- Upper of two parallel frame plates in a six-rotor aircraft, mid-planes 30 mm apart. Datum: aircraft centre, x forward, y left.
- Six arm sockets between them, 33 wide and 28 deep. Outer faces: (0, ±93) facing ±y; (±75, ±104) facing outward at 25° to x. Each has M3 threads 13 mm either side, 5 and 23 mm behind its face, and two more screws from above: 12 back on centre; 14 back and 13.8 left, looking outward.
- More M3 threads: (141, ±31), (−108, ±52), (100, ±54).
- On top: a 2.65 kg battery, 206 × 91 mm, centred at x = −62, with 20 mm straps at x = −140 and −10; an autopilot on 6 mm rubber necks at (98 ± 16, ±35).
- A 16 × 36 mm power socket rises at x = 55. Arm plugs below, and a payload plug at (20, −36), must be reached by hand.
- Cables pass through the plate in rubber grommets, which need oval holes: 20 × 11 mm, long side along x, at (54, ±33) and (−86, 56); 36 × 8 mm, long side along y, at (131, 0).
- M4 screws with 7 mm heads drop through at (±44, ±86).
- Each arm applies 18.4 N m upward.
- 80 a year.

The arm's moment reaches the plates as a pair of forces: 18.4 / 0.030 = 613 N in each. Over four screws that is 153 N a hole. In 2 mm of 6061 an M3 screw then bears with 153 / (3 × 2) = 26 MPa, so 2 mm is enough.

A flat plate with many openings suits laser cutting, followed by anodising. The outline is 313 mm long and about 238 wide, and stays close to the sockets.

Four 38 × 56 mm windows under the battery save weight. Four more of 32 × 28 mm, beside them, let fingers reach the arm plugs and the payload plug. The power socket gets 0.5 mm of play all round.

The straps pass through 22 × 3 mm slots next to the battery's sides. At (±44, ±86) the holes are 8 mm, so the M4 screws go down through them, heads included. All M3 holes are 3.4 mm.

The model, in CadQuery:

```python
"""Upper plate."""

import cadquery as cq

CORNER_MOTOR = (541, 321)
CORNER_ANGLE = 25
SIDE_MOTOR_Y = 620
CORNER_REACH, SIDE_REACH = 424, 437  # motor axis to the end of the fairing
NOSE_X = 150
PILLAR_Y = 86
PLATE_T = 2
UPPER_TAIL = (-168, 57)
SOCKET_W = 33
SOCKET_L = 28
SOCKET_SCREW_Y = 13
SOCKET_SCREW_Z = (-5, -23)
SOCKET_PIN_Z = -12
PINCH_AT = (13.8, -14)
POST_XY = (44, 66)
SPACER_XY = ((-108, 52), (100, 54))
NOSE_BLOCK = (10, 76)
NOSE_BLOCK_SCREW_Y = 31
NOSE_SPACER = (6, 4)
NOSE_BLOCK_X = NOSE_X - NOSE_SPACER[1] - NOSE_BLOCK[0] / 2
BATTERY = (206, 91, 68)
STRAP_X = (-140, -10)
STRAP_W = 20
BAY_WINDOW, BAY_WINDOWS_X = (38, 56), (-140, -88, -40, 10)
HAND_WINDOW, HAND_WINDOWS, KEY_WAY_IN = (32, 28), ((-42, 49), (25, 49)), 8
MAINS_X = 55
MAINS_BODY = (36, 16, 36)
PILOT_PORTS = ((54, 33), (54, -33))
PILOT_X = 98
PILOT_FEET = (16, 35)
DAMPER_NECK = 6
RTK_HOLE, FRONT_SLOT_X, PLUG_SLOT, FRONT_SLOT = (-86, 56), 131, (20, 11), (36, 8)
FAIRING_L = 90
CLEAR = {2: 2.4, 2.2: 2.6, 2.5: 2.9, 2.9: 3.3, 3: 3.4, 4: 4.5}
SIDES = (1, -1)


def corners(x, y, centre=(0, 0)):
    return [(centre[0] + i * x, centre[1] + j * y) for i in SIDES for j in SIDES]


def both_sides(points):
    return [(x, side * y) for x, y in points for side in SIDES]


ARM_ROWS = [
    (*CORNER_MOTOR, CORNER_ANGLE, CORNER_REACH),
    (0, SIDE_MOTOR_Y, 90, SIDE_REACH),
    (-CORNER_MOTOR[0], CORNER_MOTOR[1], 180 - CORNER_ANGLE, CORNER_REACH),
]
ARM_ROWS += [(-x, -y, heading + 180, reach) for x, y, heading, reach in ARM_ROWS]
SOCKETS = [
    cq.Location((x, y, 0), (0, 0, 1), heading) * cq.Location((-reach - FAIRING_L, 0, 0))
    for x, y, heading, reach in ARM_ROWS
]


def on_socket(socket, y, z):
    """Plan position of a point y across the arm and z along it."""
    return (socket * cq.Location((z, y, 0))).toTuple()[0][:2]


SOCKET_HOLES = [
    on_socket(socket, side * SOCKET_SCREW_Y, z)
    for socket in SOCKETS
    for side in SIDES
    for z in SOCKET_SCREW_Z
]
PILLARS = corners(POST_XY[0], PILLAR_Y)
NOSE_BLOCK_HOLES = both_sides([(NOSE_BLOCK_X, NOSE_BLOCK_SCREW_Y)])
PILOT_HOLES = corners(*PILOT_FEET, (PILOT_X, 0))


def plate_outline(tail):
    edge = SOCKET_W / 2 + 1
    inner, outer, back = [
        on_socket(SOCKETS[0], y, z) for y, z in ((-edge, 0), (edge, 0), (edge, -SOCKET_L))
    ]
    quarter = [inner, outer, back, (edge + 6, on_socket(SOCKETS[1], 0, 0)[1])]
    half = [
        (NOSE_X - NOSE_SPACER[1] - 1, NOSE_BLOCK[1] / 2),
        *quarter,
        *[(-x, y) for x, y in quarter[::-1]],
        tail,
    ]
    return half + [(x, -y) for x, y in half[::-1]]


def windows(points, length, width, radius):
    return (
        cq.Workplane("XY")
        .pushPoints(points)
        .rect(length, width)
        .extrude(PLATE_T)
        .edges("|Z")
        .fillet(radius)
    )


pins = [on_socket(socket, y, z) for socket in SOCKETS for y, z in ((0, SOCKET_PIN_Z), PINCH_AT)]

plate = (
    cq.Workplane("XY")
    .polyline(plate_outline(UPPER_TAIL))
    .close()
    .extrude(PLATE_T)
    .edges("|Z")
    .fillet(2)
    .cut(windows([(x, 0) for x in BAY_WINDOWS_X], *BAY_WINDOW, 8))
    # fingers reach the arms' and the payload's plugs through these
    .cut(windows(both_sides(HAND_WINDOWS), *HAND_WINDOW, 8))
    .cut(windows([(PILOT_X, 0)], 36, 50, 8))
    .cut(windows([(MAINS_X, 0)], MAINS_BODY[1] + 1, MAINS_BODY[0] + 1, 2))
    .cut(windows(both_sides([(x, BATTERY[1] / 2 + 1.5) for x in STRAP_X]), STRAP_W + 2, 3, 0.9))
)

result = (
    plate.faces(">Z")
    .workplane(origin=(0, 0, PLATE_T))
    .pushPoints([*PILOT_PORTS, RTK_HOLE])
    .slot2D(*PLUG_SLOT)
    .cutThruAll()
    .pushPoints([(FRONT_SLOT_X, 0)])
    .slot2D(*FRONT_SLOT, 90)
    .cutThruAll()
    .pushPoints(SOCKET_HOLES + pins + NOSE_BLOCK_HOLES + both_sides(SPACER_XY))
    .hole(CLEAR[3])
    .pushPoints(PILOT_HOLES)
    .hole(DAMPER_NECK)
    .pushPoints(PILLARS)
    .hole(KEY_WAY_IN)
)
```
